Each propeller of our multirotor drone needs a plate on its outer face that clamps the hub to the motor. Take that outer face as datum.

- The hub is carbon, 30 mm across and 8 mm thick, with a 10 mm centre hole. The motor's own spigot fills the inner 3 mm of that hole.
- Four 3.2 mm holes on a 20 mm circle run through the hub to M3 threads in the motor, which start at the hub's inner face and are 6.5 mm deep.

The propeller can pull away from the motor with 55 N and takes up to 2.4 N m, at 3,700 rpm. Crews change propellers outdoors, so the plate should find its own centre. We need 160 a year.

Torque settles the clamping. 2.4 N m at a 10 mm radius is 240 N; with friction of 0.2 the hub must sit on the motor with 1,200 N. The propeller's pull takes up to 55 N off this, so the screws must press with 1,255 N, or about 314 N each. A full disc spreads this over the carbon hub, where four screw heads would press on small rings.

It is turned from 6061, because spigot and rim then run true to each other at 3,700 rpm, and drilled with four 3.4 mm holes. The disc is 28 mm across, 1 mm inside the hub's edge. At 2.5 mm thick, an M3 × 16 screw passes disc and hub and still has 5.5 mm in the motor's 6.5 mm thread.

A 9.9 mm spigot, 2 mm long with a chamfered end, centres the plate and stops 3 mm short of the motor's spigot. A 6 mm bore runs through the middle. The piece weighs about 4 g.

The model, in FreeCAD:

```python
"""Propeller cover."""

import math
import FreeCAD as App
import Part
from FreeCAD import Vector

M3_CLEAR = 3.4
LEAD_IN = 0.5
PROP_PCD, PROP_PILOT = 20, 10
COVER_D, COVER_T, COVER_SPIGOT, COVER_BORE = 28, 2.5, 2, 6


def polar(r, angle):
    return r * math.cos(math.radians(angle)), r * math.sin(math.radians(angle))


def circle_of(pcd):
    """Four holes on a pitch circle."""
    return [polar(pcd / 2, 45 + 90 * k) for k in range(4)]


def half_section(points):
    """The half section of a round piece, from its (radius, z) corners."""
    corners = [Vector(r, 0, z) for r, z in points]
    return Part.Face(Part.makePolygon(corners + corners[:1]))


COVER_OUTSIDE = [(PROP_PILOT / 2 - 0.55, -COVER_SPIGOT), (PROP_PILOT / 2 - 0.05, LEAD_IN - COVER_SPIGOT), (PROP_PILOT / 2 - 0.05, 0), (COVER_D / 2, 0),
                 (COVER_D / 2, COVER_T - LEAD_IN), (COVER_D / 2 - LEAD_IN, COVER_T)]

section = half_section(COVER_OUTSIDE + [(COVER_BORE / 2, COVER_T), (COVER_BORE / 2, -COVER_SPIGOT)])
cover = section.revolve(Vector(0, 0, 0), Vector(0, 0, 1), 360)
holes = [Part.makeCylinder(M3_CLEAR / 2, COVER_T + 2, Vector(x, y, -1)) for x, y in circle_of(PROP_PCD)]
cover = cover.cut(holes)

result = cover
Part.show(result)
```
